Job: close the front wall of a dog kennel between the last full course of boards and the roof, which rests on the wall when shut.

Heights are from the board's lower seam, depths from the corner posts' front faces, in mm.

- Posts: inner faces 700 apart, each with a groove 6 deep and 12.4 wide, starting 5.8 behind the front.
- Board below: a tongue 3 thick reaches 4.2 above the seam, centred 13.5 behind the front. Its shoulder lies 1.8 below the seam.
- Fixing: a fixture holds the board at its seam while it is skew-nailed from inside to both posts, without glue, 20 and 50 above the seam.
- Roof underside: 76.2 high at a depth of 6, falling 8° toward the rear. The roof overhangs the wall by more than 60 and is free to lift.
- Roof load on this wall: up to 26 N.
- Rain and damp: pine may swell 2.4 % across the grain.
- 10,000 kennels a year, one board in each.

The roof slopes across the board's thickness, so the top could be bevelled to match. I leave it square. At 74.5 high, the rear edge of the 12 thick board just meets the roof. The front edge then stands 12 x tan 8° = 1.7 below it, a narrow gap well inside the overhang. A square top needs no bevel cut.

The board is moulded pine with a slot 3.4 wide and 6 deep in its lower edge, and no tongue on top because nothing fits over it. The weather face is eased back by 3 at the seam, which leaves lips of 2.8 beside the slot.

It is crosscut to 711, so that each end enters its groove by 5.5 and keeps 0.5 of play. Swelling comes to 74.5 x 2.4 % = 1.8. Any growth upward lifts the loose roof by no more than that.

The model, in FreeCAD:

```python
"""Front top board: x along the grain from mid-length, z up from the lower seam,
y in from the weather face, which lies 6 behind the posts' front faces."""

from math import atan2, cos, radians, sin, tan
import FreeCAD as App
import Part
from FreeCAD import Vector

WIDTH = 770
HEIGHT = 547
SLOPE = 8
POST_W = 35
SPAN = WIDTH - 2 * POST_W
GROOVE_D = 6
END_PLAY = 0.5
BOARD_T, COURSE, RECESS, EASE, EASE_H = 12, 66, 6, 3, 14
SEAMS = [140 + COURSE * i for i in range(6)]
TONGUE_H, SLOT_W = 6, 3.4
TONGUE_Y = (EASE + BOARD_T) / 2
ENTRY = GROOVE_D - END_PLAY
WALL_L = SPAN + 2 * ENTRY


def wall_top(y):
    """Height above the ground of the sloping plane on which the shut roof lies, at y behind the posts' front faces."""
    return HEIGHT - y * tan(radians(SLOPE))


FRONT_TOP_H = wall_top(RECESS + BOARD_T) - SEAMS[-1]
length = WALL_L
height = FRONT_TOP_H

x0 = -length / 2
ease_r = (EASE**2 + EASE_H**2) / (2 * EASE)
half_angle = atan2(EASE, EASE_H)

# the face is eased toward the joint
ease = Part.Arc(
    Vector(x0, 0, EASE_H),
    Vector(x0, ease_r * (1 - cos(half_angle)), EASE_H - ease_r * sin(half_angle)),
    Vector(x0, EASE, 0),
).toShape()
outline = Part.makePolygon([
    Vector(x0, EASE, 0),
    Vector(x0, TONGUE_Y - SLOT_W / 2, 0),
    Vector(x0, TONGUE_Y - SLOT_W / 2, TONGUE_H),
    Vector(x0, TONGUE_Y + SLOT_W / 2, TONGUE_H),
    Vector(x0, TONGUE_Y + SLOT_W / 2, 0),
    Vector(x0, BOARD_T, 0),
    Vector(x0, BOARD_T, height),
    Vector(x0, 0, height),
    Vector(x0, 0, EASE_H),
])
profile = Part.Wire([ease] + outline.Edges)
board = Part.Face(profile).extrude(Vector(length, 0, 0))

result = board
Part.show(result)
```
